- With this handle the operator turns a screw that tightens the main V-belt of a packing machine. Yearly need: 300.
- Datum: the axis of the M12 take-up screw, which lies level. The handle stands out from it at a right angle.
- A hub 32 mm in diameter sits loose on the screw. It has one radial thread, M10 × 1.25, from 6 to 16 mm off the axis. Under that thread the screw has a flat, 5 mm off the axis. Hub and screw must turn as one.
- The belt loads the screw with 300 N. At 0.2 × 12 mm × 300 N that takes 0.7 N m, or 9 N from a hand 80 mm out.
- Full travel is 34 mm at 1.75 mm a turn, about 19 turns.
- The machine's base lies 104 mm below the axis, and the handle has to pass over it.
- It is outside the cabinet, touched by hand and wiped.

The hub is loose on its screw, so the handle does two jobs. Its M10 end passes through the hub and clamps on the screw's flat, which locks both together without a separate set screw. The shoulder starts 14 mm from the tip, or 19 mm off the axis, so it stays 3 mm clear of the hub and cannot stop the end from clamping.

Nineteen turns by hand call for a long grip, but the base is 104 mm below. At 98 mm overall the handle reaches 103 mm from the axis and just passes. The grip tapers from 18 to 12 mm and has a rounded end.

The weakest section is the 8.1 mm thread relief. Someone who forces a stiff screw with 90 N, 64 mm beyond it, causes 90 × 64 / 52 mm³ = 111 MPa, which C45 carries easily.

Every surface is round, so it is turned from bar: first the threaded end, then the grip while that end is held. Plating protects it from hands and damp cloths.

The model, in CadQuery:

```python
"""Take-up handle. Its screwed end clamps the hub on the screw's flat.

z = 0 is the tip, 5 mm off the take-up screw's axis; z runs outward along the handle.
"""

from math import atan2, cos, pi, sin, tan
import cadquery as cq

HANDLE_STUD = 10
HANDLE_PITCH = 1.25
HANDLE_THREAD = 11.5
END_RADIUS = 4

# The rounding of the grip's end, where the taper meets the end face
lean = atan2(9 - 6, 98 - 17)
setback = END_RADIUS / tan((pi / 2 + lean) / 2)

handle = (
    cq.Workplane("XZ")
    .moveTo(0, 0)
    .lineTo(4, 0)
    .lineTo(5, 1)
    .lineTo(5, 14)
    .lineTo(9, 17)
    .lineTo(6 + setback * sin(lean), 98 - setback * cos(lean))
    .tangentArcPoint((6 - setback, 98), relative=False)
    .lineTo(0, 98)
    .close()
    .revolve(360, (0, 0), (0, 1))
)

# The undercut at the end of an outside thread
relief = (
    cq.Workplane("XY", origin=(0, 0, HANDLE_THREAD))
    .circle((HANDLE_STUD + 0.5) / 2)
    .circle(round(HANDLE_STUD - 1.5 * HANDLE_PITCH, 1) / 2)
    .extrude(14 - HANDLE_THREAD)
)

result = handle.cut(relief)
```
